The cover closes the top of a palm-sized children's robot, 20,000 a year, and takes a hand leaning on it with 100 N. Heights are from the desk and positions from the central axis, front towards -y: its rim sits at 39.4 on a light band whose flat top ends at radius 35.85 and whose centring lip has radius 34.08 and rises to 41; four 2 mm thread-forming screws come up at (18.5, -23), (-18.5, 23), (19.6, 22.1) and (-19.6, -22.1) with tips at 43.6, through a circuit board whose top at 37.2 must carry no clamping load. A light ring of radius 21.75 shows through the top and hangs from three 2 mm screws at radius 25.5, 62° to each side of the front and at the back, with seats at 47.3 and tips at 52.1, while a button of 18.8 x 5.9 mm, centred at y = -31.25, moves down through the front shoulder on two spring arms, whose 1.7 mm thick eyes lie between the two front seats and the ring.

The cover must pass the screws' pull into its rim and keep it off the board. It is an ABS moulding with 1.5 mm walls, drawn straight up, with sides drafted 0.6° and a 9.5 mm shoulder radius.

Four bosses of 4.2 mm reach down to 37.6, which is 0.4 mm above the board. Tightening therefore closes the rim on the light band first. Each screw reaches 6 mm into its boss, and a thin rib ties the boss to the side wall. Three more bosses end at 47.3 as seats, the back one for the light ring and the front two for the eyes of the button's arms, which the ring clamps from below. The ring's screws reach 4.8 mm into them.

The ring's opening leaves about 0.1 mm all round. The button's opening leaves 0.3 mm, because the button moves. Both openings are formed where core and cavity meet, so neither needs a slide. The button's opening cuts into the front wall and leaves it 1.2 mm thick at the rim. Carried straight up through the shoulder, it would end in a feather edge of about 30°, right where a child's finger presses. That edge is therefore cut 1 mm lower, at 47.8, where the wall is 0.5 mm thick, and its crest is rounded by 0.3 mm. The cut ends 9.2 mm to each side, in steps up to 2.6 mm high, where the opening's own edge has grown to about 50°. Inside the rim, the wall clears the band's lip by 0.25 mm, which centres the cover.

CAD program (CadQuery, mm):

```python
"""Cover."""

import math
import cadquery as cq

BODY_R, WAIST_Z, TOP_Z = 36, 25, 54.5
WALL = 1.5
DRAFT = 0.6
SLOPE = math.tan(math.radians(DRAFT))
SHOULDER_Z, SHOULDER_R, CROWN_ANGLE = 53.4, 9.5, 0.8
BAND_Z1 = 39.4
BAND_LIP = 1.6
RING_R1 = 21.75
RING_PLAY = 0.1
BUTTON_EDGE = [(0, -28), (3.2, -27.9), (6.1, -27.8), (8.1, -28.3), (9.3, -29.6), (9.7, -31.1), (9.2, -32.5), (7.9, -33.4), (6, -33.9), (3.2, -34.3), (0, -34.5)]
EDGE_X, EDGE_Y = 9.2, -31.25  # the lowered front edge of the button's opening: its half width, and the opening's middle
EDGE_R, EDGE_Z, EDGE_ROUND = 34.8, 47.9, 0.3  # its crest before rounding, and the round
DECK_R = 32
MAIN_BOARD_Z = 36
MAIN_BOARD_T = 1.2
MAIN_TOP_Z = MAIN_BOARD_Z + MAIN_BOARD_T
DISH_Z0 = 47.3
DISH_Z1 = 48.5
EAR_T = 1.5
PILOT_D = 1.6
BOSS_D = 4.2
MEDIUM = 8
COLUMNS = [(s * x, s * y) for x, y in ((18.5, -23), (19.6, 22.1)) for s in (1, -1)]  # the four long screws, in two pairs, each pair opposite across the axis
BOSS_GAP = 0.4  # the cover's bosses end short of the main board, so that the long screws always clamp the shells and bands
RING_SCREW_R = 25.5
RING_SCREW_ANGLES = (62, -62, 180)
ARM_T = 1.7
ARM_Z = DISH_Z0 - ARM_T
EAR_Z = ARM_Z - EAR_T


def upper_r(z):
    """Radius of the cover's outer side at height z, before the shoulder is rounded."""
    return BODY_R - (z - WAIST_Z) * SLOPE


def from_front(r, angle):
    return r * math.sin(math.radians(angle)), -r * math.cos(math.radians(angle))


RING_SCREWS = [from_front(RING_SCREW_R, a) for a in RING_SCREW_ANGLES]


def profile(*points, rounds=()):
    """A half section (radius, z) to revolve; rounds: (corner, radius)."""
    half = cq.Sketch().polygon([*points, points[0]])
    for corner, radius in rounds:
        nearest = cq.selectors.NearestToPointSelector((*points[corner], 0))
        half = half.reset().vertices(nearest).fillet(radius)
    return half.reset()


def turned(*points, rounds=()):
    return (
        cq.Workplane("XZ")
        .placeSketch(profile(*points, rounds=rounds))
        .revolve(360, (0, 0, 0), (0, 1, 0))
    )


def post(d, root, tip):
    """A drafted round post or core pin, d across at its tip."""
    return turned((0, root), (d / 2 + abs(tip - root) * SLOPE, root), (d / 2, tip), (0, tip))


def rib(x0, x1, y0, y1, root, tip):
    """A drafted block or pocket that has these sides at its tip."""
    grow = 2 * abs(tip - root) * SLOPE
    return (
        cq.Workplane("XY", origin=((x0 + x1) / 2, (y0 + y1) / 2, root))
        .rect(x1 - x0 + grow, y1 - y0 + grow)
        .workplane(offset=tip - root)
        .rect(x1 - x0, y1 - y0)
        .loft(ruled=True)
    )


def pilot(mouth, end):
    """A screw's pilot hole with its lead-in."""
    way, r = math.copysign(1, end - mouth), PILOT_D / 2 + 0.03
    tip = r - 1.2 * SLOPE * abs(end - mouth)
    return turned((0, mouth), (r + 0.3, mouth), (r, mouth + way * 0.3), (tip, end), (0, end))


def dome(inset):
    """The cover's outer body, or the room inset under it."""
    r, z = upper_r(SHOULDER_Z) - inset, SHOULDER_Z - inset
    crown = z + r * math.tan(math.radians(CROWN_ANGLE))
    return turned((0, BAND_Z1), (upper_r(BAND_Z1) - inset, BAND_Z1), (r, z), (0, crown), rounds=[(2, SHOULDER_R - inset)])


def button_prism(inset, z0):
    """The button's oval, drawn in by inset and carried up through the shoulder."""
    wide, mid, deep = max(x for x, _ in BUTTON_EDGE), (BUTTON_EDGE[0][1] + BUTTON_EDGE[-1][1]) / 2, (BUTTON_EDGE[0][1] - BUTTON_EDGE[-1][1]) / 2
    edge = BUTTON_EDGE + [(-x, y) for x, y in BUTTON_EDGE[-2:0:-1]]

    def oval(z):
        less = inset + (z - DISH_Z1) * SLOPE * 1.5
        return [(x * (1 - less / wide), mid + (y - mid) * (1 - less / deep)) for x, y in edge]

    return (
        cq.Workplane("XY", origin=(0, 0, z0))
        .spline(oval(z0), periodic=True, makeWire=True)
        .workplane(offset=TOP_Z - z0)
        .spline(oval(TOP_Z), periodic=True, makeWire=True)
        .loft(ruled=True)
    )


def make_cover():
    foot = MAIN_TOP_Z + BOSS_GAP
    cover = dome(0).cut(dome(WALL))

    # Bosses for the four long screws, tied to the wall, and three for the large ring
    bosses = cq.Workplane("XY")
    for x, y in COLUMNS:
        tie = rib(math.hypot(x, y), BODY_R, -0.45, 0.45, TOP_Z, BAND_Z1 + BAND_LIP + 0.5)
        bosses = bosses.union(post(BOSS_D, TOP_Z, foot).translate((x, y, 0)))
        bosses = bosses.union(tie.rotate((0, 0, 0), (0, 0, 1), math.degrees(math.atan2(y, x))))
    for x, y in RING_SCREWS:
        bosses = bosses.union(post(BOSS_D, TOP_Z, DISH_Z0).translate((x, y, 0)))
    room = dome(WALL / 2).union(post(2 * DECK_R + 1, BAND_Z1, MAIN_TOP_Z))
    cover = cover.union(bosses.intersect(room))

    for x, y in COLUMNS:
        cover = cover.cut(pilot(foot, SHOULDER_Z - 1.5 * WALL).translate((x, y, 0)))
    for x, y in RING_SCREWS:
        cover = cover.cut(pilot(DISH_Z0, EAR_Z + MEDIUM + 0.55).translate((x, y, 0)))
    cover = cover.cut(post(2 * (RING_R1 + RING_PLAY), DISH_Z1 + 2, TOP_Z + 1))
    cover = cover.cut(button_prism(0, BAND_Z1 - 1))

    # The opening's front edge is cut down to where the wall is 0.5 thick, and rounded; it would end in a feather edge at the shoulder
    crest = turned((EDGE_R - 2, EDGE_Z - 1), (EDGE_R, EDGE_Z), (EDGE_R + 1, EDGE_Z - 1), rounds=[(1, EDGE_ROUND)])
    return cover.cut(rib(-EDGE_X, EDGE_X, -BODY_R, EDGE_Y, TOP_Z, EDGE_Z - 0.9).cut(crest))


result = make_cover()
```
